Sixteen flat battery cells form a row that two steel bands hold pressed together. One of these plates closes each end. Datum: middle of the insulating sheet's outer face; x across, y up, z away from the cells.

- Cell face 120 x 173 mm, behind a 1 mm insulating sheet. The can is live and the plate earthed: stay within x = ±55.
- Foam presses on 110 x 163 mm with 1.8 kN when new and 5.4 kN after years of swelling.
- Bands 16 mm wide at x = ±40 run along the row at y = ±92; bend radius at least 8 mm.
- A sheet bracket is fixed by M4 screws at (0, ±40), on the plane z = 21.5.
- The row stands on a steel member at y = -92, with two M6 bolts at x = ±13, z = 21. Stay below z = 36.
- Transport shock: 1.8 kN a plate.
- 800,000 a year.

The plate is a beam: cells push its middle out and the bands hold its top and bottom. At 5.4 kN the bending moment is 2.7 kN x (92 - 41) mm = 138 N·m.

Depth in ribs is the cheap way to carry that, and 800,000 a year pays for a die, so I cast it in A380. A 3 mm wall carries four upright ribs that reach z = 18, a pair under each band. The section modulus is about 1,030 mm³, which gives 134 MPa. That is close to the alloy's yield of about 160 MPa and must be tested. The ribs' ends are rounded by 8 mm for the bands.

Width is 110 mm, 5 mm inside the can's edges. Two bosses reach z = 21.5 for the bracket and are tapped M4. The foot is 50 mm wide, so it fits between the bands, and three gussets stiffen it. The bolt seats are milled, because the bolt heads need flat faces close to those gussets.

The foot's underside has no draft over its 30 mm, because even 1° would lift its end 0.5 mm off the member, and the ribs' ends at y = ±92 have none over 10 mm. A die that only opens along z would drag on them, so two slides, one from above and one from below, form these faces. The slides' seams cross the ribs' ends at z = 10, under the bands, and are ground flush there.

The model, in FreeCAD:

```python
"""End plate."""

import math

import FreeCAD as App
import Part
from FreeCAD import Vector

SIDES = (-1, 1)
DOWN = Vector(0, 0, -1)
RIGHT = Vector(1, 0, 0)
UP = Vector(0, 0, 1)
CLEAR = {3: 3.4, 4: 4.5, 5: 5.5, 6: 6.6, 8: 9, 10: 11}  # clearance holes, ISO 273
SHEET = 1.5
WIDTH = 585
WALL = 3
BEAM_Z = 19
CAST_R = 0.8
BLIND_TAP = {4: 9, 5: 10}  # depths of the blind threads
CELL_W = 173
CELL_H = 120
LINER_T = 0.5
CAN_MARGIN = 5
ROW_Z = 115
PLATE_T, PLATE_W, PLATE_H, PLATE_R = 18, CELL_H - 2 * CAN_MARGIN, CELL_W + 2 * (LINER_T + CAN_MARGIN), 8
PLATE_BOSS_H, PLATE_BOSS_Z, PLATE_RIB_H, PLATE_RIB_Z = 21.5, 40, 11, 66
PLATE_FOOT_W, PLATE_FOOT_L, PLATE_FOOT_T, PLATE_BOLT_X, PLATE_BOLT_Y = 50, 30, 4.5, 21, 13
PLATE_BOSSES = [(0, y * PLATE_BOSS_Z) for y in SIDES]
PLATE_HOLES = [(x * PLATE_BOLT_Y, PLATE_BOLT_X) for x in SIDES]
BOLT_SEAT_W, BOLT_SEAT_L, BOLT_SEAT_R = 10, 15, 3
BAND_Y = 40
TRAY_TOP = BEAM_Z + SHEET
MEMBER_T = 2.5
SOLE_Z = TRAY_TOP + MEMBER_T


def blocks(w, h, height, draft, *spots):
    """Blocks that stand on z = 0 and narrow upwards by the draft angle."""
    d = height * math.tan(math.radians(draft))
    block = Part.makeWedge(-w / 2, 0, -h / 2, -h / 2 + d, -w / 2 + d, w / 2, height, h / 2, h / 2 - d, w / 2 - d)
    block = block.rotated(Vector(), RIGHT, 90)
    return [block.translated(Vector(x, y, 0)) for x, y in spots]


def round_blocks(w, r, height, draft, *spots):
    """Square blocks with round corners that narrow upwards by the draft angle."""
    c = w / 2 - r
    low, high = c + r, c + r - height * math.tan(math.radians(draft))
    side = Part.Face(Part.makePolygon([
        Vector(low, -c, 0), Vector(low, c, 0), Vector(high, c, height), Vector(high, -c, height), Vector(low, -c, 0)]))
    corner = Part.makeLine(Vector(low, c, 0), Vector(high, c, height)).revolve(Vector(c, c, 0), UP, 90)
    faces = [face.rotated(Vector(), UP, 90 * i) for i in range(4) for face in (side, corner)]
    ends = []
    for z in (0, height):
        edges = [e for face in faces for e in face.Edges if abs(e.CenterOfMass.z - z) < 1e-6]
        ends.append(Part.Face(Part.Wire(Part.sortEdges(edges)[0])))
    block = Part.Solid(Part.Shell(faces + ends))
    return [block.translated(Vector(x, y, 0)) for x, y in spots]


def inside_corners(casting):
    """The sharp hollow edges where ribs, bosses and walls meet."""
    corners = []
    for edge in casting.Edges:
        middle = edge.valueAt((edge.FirstParameter + edge.LastParameter) / 2)
        normals = [face.normalAt(*face.Surface.parameter(middle)) for face in casting.ancestorsOfType(edge, Part.Face)]
        a, b = normals[0], normals[-1]
        # beside a hollow edge, a step out of one face and into the other stays in the material
        if a.cross(b).Length > 0.4 and casting.isInside(middle + (a - b) * 0.05, 1e-6, False):
            corners.append(edge)
    return corners


def end_plate_casting():
    """x across the row, y up, z away from the cells. Two round-shouldered ribs carry each band; the foot lies between the bands."""
    sole, half = SOLE_Z - ROW_Z, PLATE_H / 2  # slides in the die form the faces at these heights, which have no draft
    plate = Part.makeBox(PLATE_W, PLATE_H, WALL, Vector(-PLATE_W / 2, -half, 0))
    plate = plate.makeFillet(3, [e for e in plate.Edges if abs(e.Length - WALL) < 1e-6])
    ribs = blocks(4, PLATE_H + 2, PLATE_T, 2, *[(side * BAND_Y + x * 5.5, 0) for side in SIDES for x in SIDES])
    ribs += blocks(3.6, PLATE_H + 2, PLATE_RIB_H + 2, 2, (0, 0))
    ribs += blocks(PLATE_W - 3, 3.4, PLATE_RIB_H, 2, *[(0, y) for y in (-PLATE_RIB_Z, -PLATE_BOSS_Z, 0, PLATE_BOSS_Z, PLATE_RIB_Z)])
    shoulders = Part.makeBox(2 * WIDTH, PLATE_H, PLATE_T, Vector(-WIDTH, -half, 0))
    shoulders = shoulders.makeFillet(PLATE_R, [e for e in shoulders.Edges if e.Length > WIDTH and e.CenterOfMass.z > PLATE_T - 1])
    plate = plate.multiFuse(ribs).removeSplitter().common(shoulders)

    bosses = round_blocks(10, 2.2, PLATE_BOSS_H, 2, *PLATE_BOSSES)

    foot = blocks(PLATE_FOOT_W, 2 * PLATE_FOOT_T + 2.2, PLATE_FOOT_L, 2, (0, sole))[0]
    foot = foot.multiFuse(blocks(3.6, 60, PLATE_FOOT_L, 2, *[(x * (PLATE_FOOT_W - 3.6) / 2, sole) for x in (-1, 0, 1)])).removeSplitter()
    profile = [(sole, 0), (-PLATE_RIB_Z, 0), (-PLATE_RIB_Z, PLATE_RIB_H - 4), (sole + PLATE_FOOT_T + 2, PLATE_FOOT_L), (sole, PLATE_FOOT_L), (sole, 0)]
    side = Part.Face(Part.makePolygon([Vector(-WIDTH, y, z) for y, z in profile]))
    foot = foot.common(side.extrude(RIGHT * (2 * WIDTH)))

    plate = plate.multiFuse(bosses + [foot]).removeSplitter().Solids[0]
    plate = plate.makeFillet(CAST_R, inside_corners(plate))

    depth = 7.5
    core = Part.makeCone(5.5 / 2, 5.5 / 2 - depth * math.tan(math.radians(4)), depth)
    core = core.makeFillet(1, [e for e in core.Edges if e.CenterOfMass.z > depth - 0.01])
    return plate.cut([core.translated(Vector(x, y, 0)) for x, y in PLATE_BOSSES])


seat = SOLE_Z - ROW_Z + PLATE_FOOT_T
tools = [Part.makeCylinder(4 / 2, BLIND_TAP[4], Vector(x, y, PLATE_BOSS_H), DOWN) for x, y in PLATE_BOSSES]
for x, z in PLATE_HOLES:  # milled seats for the bolts' heads
    left, right = x - BOLT_SEAT_W / 2, x + BOLT_SEAT_W / 2
    middle, back = seat + BOLT_SEAT_R, seat + 2 * BOLT_SEAT_R
    bottom = PLATE_FOOT_L - BOLT_SEAT_L
    slot = Part.Wire([
        Part.LineSegment(Vector(left, seat, bottom), Vector(right, seat, bottom)).toShape(),
        Part.Arc(Vector(right, seat, bottom), Vector(right + BOLT_SEAT_R, middle, bottom), Vector(right, back, bottom)).toShape(),
        Part.LineSegment(Vector(right, back, bottom), Vector(left, back, bottom)).toShape(),
        Part.Arc(Vector(left, back, bottom), Vector(left - BOLT_SEAT_R, middle, bottom), Vector(left, seat, bottom)).toShape(),
    ])
    tools.append(Part.Face(slot).extrude(UP * BOLT_SEAT_L))
plate = end_plate_casting().cut(tools)
plate = plate.cut([Part.makeCylinder(CLEAR[6] / 2, PLATE_FOOT_T, Vector(x, seat, z), Vector(0, -1, 0)) for x, z in PLATE_HOLES])

result = plate.removeSplitter()
Part.show(result)
```
